We need the cover for a left leg's joint drive, two a machine, 80 a year. Datum: joint axis, y up the link, z outward from the carrier's inner face.

- Carrier: 8 mm thick, round head 110 across, body 92 wide, ending in a half round about y −259. M4 screws come through it at (±26, −58) and (±34, −262).
- Drive inside: 102 across up to z 44.5, 84 to 67.5, 58 to 72. A groove round it, 82 across from z 14 to 24, takes the top cable.
- Lamp bar: face 36 × 11 on the front flank at y −84, z 22; its screws are 52 apart.
- Cable grommets (10 mm hole, 1.5 mm panel): top at z 19; rear flank at y −82, z 30; tail, 60° to the rear, z 17. Top and tail cables arrive with plugs on.
- The driver board, from y −75 to −235, needs air.
- A 50 mm film badge sits on the head.

The right leg's cover is its mirror image. Expect knocks from door frames.

Eighty a year of each hand don't pay for moulds, so it is sintered in PA12, filled and painted. The other hand then costs only a mirrored file.

The wall is 2.5 mm. The head's top stands at z 75, which leaves 0.5 mm over the drive, and its 26 mm edge round still clears the 84 mm motor case. The body drops to z 67 and flows into the head.

At each cable port the wall is thinned to the grommet's 1.5 mm. From the top and tail ports a 7 mm slit runs to the rim, so a cable can be laid in with its plugs on. The flank port is closed all round.

Eight vents, 2.5 × 12 mm, pierce each flank beside the board. Four 10 mm bosses take melted-in M4 inserts, since the cover comes off for service. A seat 52 mm across and 0.8 deep holds the badge.

CAD program (CadQuery, mm):

```python
"""Left cover."""

import math
import cadquery as cq

RIGHT = 1
HEAD_R, BODY_R, TAIL_Y, WAIST_BLEND = 55, 46, -259, 90
CARRIER_T = 8
COVER_TOP, COVER_BODY_TOP, COVER_WALL, HEAD_ROUND, BODY_ROUND = 75, 67, 2.5, 26, 32
BADGE_SEAT = (52, 0.8)  # the round recess in the head
COVER_SCREWS = [(x * s, y) for x, y in ((26, -58), (34, -262)) for s in (-1, 1)]
BOSS_D = 10
VENT_Y, VENT_PITCH, VENT_COUNT, VENT_SIZE = -200, 9, 8, (2.5, 12)
FLANK_Z = 22  # height of lamps and vents
LAMP_Y = -84
LAMP_SCREW_PITCH = 52
LAMP_FACE = (36, 11)
PORT_D, PORT_BORE, FLANK_PORT_Y, TAIL_PORT_ANGLE = 10, 7, -82, 60  # set back from the knee, to leave its cable room in a deep sit
TOP_PORT_Z, FLANK_PORT_Z, TAIL_PORT_Z = 19, 30, 17  # there the cable's two ends pass over each other
PORT_WALL = 1.5
GROMMET_D = 14
INSERT_L = {3: 4, 4: 6}


def sin(degrees):
    return math.sin(math.radians(degrees))


def cos(degrees):
    return math.cos(math.radians(degrees))


def bore(body, points, d, z0, z1):
    """Round holes along z, from z0 to z1."""
    return body.cut(post(points, d, z0, z1))


def post(points, d, z0, z1):
    return cq.Workplane("XY", origin=(0, 0, z0)).pushPoints(points).circle(d / 2).extrude(z1 - z0)


def cover_skin(wall):
    """The cover's outside, or with a wall its room: a domed head that flows into a rounded body."""
    floor = CARRIER_T - wall
    r = BODY_R - wall
    head = (
        post([(0, 0)], 2 * (HEAD_R - wall), floor, COVER_TOP - wall)
        .faces(">Z").edges().fillet(HEAD_ROUND - wall)
    )
    skin = (
        cq.Workplane("XY", origin=(0, 0, floor))
        .moveTo(r, 0)
        .lineTo(r, TAIL_Y)
        .threePointArc((0, TAIL_Y - r), (-r, TAIL_Y))
        .lineTo(-r, 0)
        .close()
        .extrude(COVER_BODY_TOP - wall - floor)
        .faces(">Z").edges("not >Y").fillet(BODY_ROUND - wall)
        .union(head)
    )
    if not wall:
        # the seam between head and body
        waist = cq.selectors.BoxSelector((-HEAD_R, -HEAD_R, floor + 1), (HEAD_R, -29, COVER_TOP))
        skin = skin.edges(waist).fillet(WAIST_BLEND)
    return skin


TOP, FLANK, TAIL = range(3)


def port_places(side):
    """The three cable ports on a cover's skin, z outward and y toward the rim: top, rear flank, tail."""
    ports = [(0, TOP_PORT_Z, HEAD_R, (0, 1)), (FLANK_PORT_Y, FLANK_PORT_Z, BODY_R, (-side, 0)),
             (TAIL_Y, TAIL_PORT_Z, BODY_R, (-side * sin(TAIL_PORT_ANGLE), -cos(TAIL_PORT_ANGLE)))]
    return [cq.Plane(origin=(r * a, y + r * b, z), xDir=(b, -a, 0), normal=(a, b, 0)) for y, z, r, (a, b) in ports]


def lamp_place(side):
    return cq.Plane(origin=(side * BODY_R, LAMP_Y, FLANK_Z), xDir=(0, 1, 0), normal=(side, 0, 0))


def make_right_cover():
    outside, room = cover_skin(0), cover_skin(COVER_WALL)
    thinner = cover_skin(PORT_WALL)
    ports = port_places(RIGHT)

    hollow = room
    for place in ports:  # seats for the grommets
        seat = cq.Workplane(place).circle(GROMMET_D / 2 + 1).extrude(2 * COVER_WALL, both=True)
        hollow = hollow.union(seat.intersect(thinner))
    hollow = bore(hollow, COVER_SCREWS, BOSS_D, 0, COVER_TOP)

    cover = outside.cut(hollow)
    cover = bore(cover, COVER_SCREWS, 5, CARRIER_T, CARRIER_T + INSERT_L[4] + 3)
    cover = bore(cover, [(0, 0)], BADGE_SEAT[0], COVER_TOP - BADGE_SEAT[1], COVER_TOP)

    vents = (
        cq.Workplane("YZ", origin=(0, VENT_Y, FLANK_Z))
        .rarray(VENT_PITCH, 1, VENT_COUNT, 1)
        .slot2D(VENT_SIZE[1], VENT_SIZE[0], 90)
        .extrude(HEAD_R, both=True)
    )
    cover = cover.cut(vents)

    for place in ports:
        cover = cover.cut(cq.Workplane(place).circle(PORT_D / 2).extrude(2 * COVER_WALL, both=True))
    for k in (TOP, TAIL):  # here a cable is laid in with its plugs on; at the flank it is threaded first
        cover = cover.cut(
            cq.Workplane(ports[k]).box(PORT_BORE, TOP_PORT_Z, 4 * COVER_WALL, centered=(True, False, True))
        )

    lamp = (
        cq.Workplane(lamp_place(RIGHT))
        .rect(LAMP_FACE[0] + 0.4, LAMP_FACE[1] + 0.4)
        .extrude(1.5 * COVER_WALL, both=True)
    )
    lamp_screws = (
        cq.Workplane(lamp_place(RIGHT))
        .rarray(LAMP_SCREW_PITCH, 1, 2, 1)
        .circle(1.6)
        .extrude(1.5 * COVER_WALL, both=True)
    )
    return cover.cut(lamp).cut(lamp_screws)


result = make_right_cover().mirror("YZ")
```
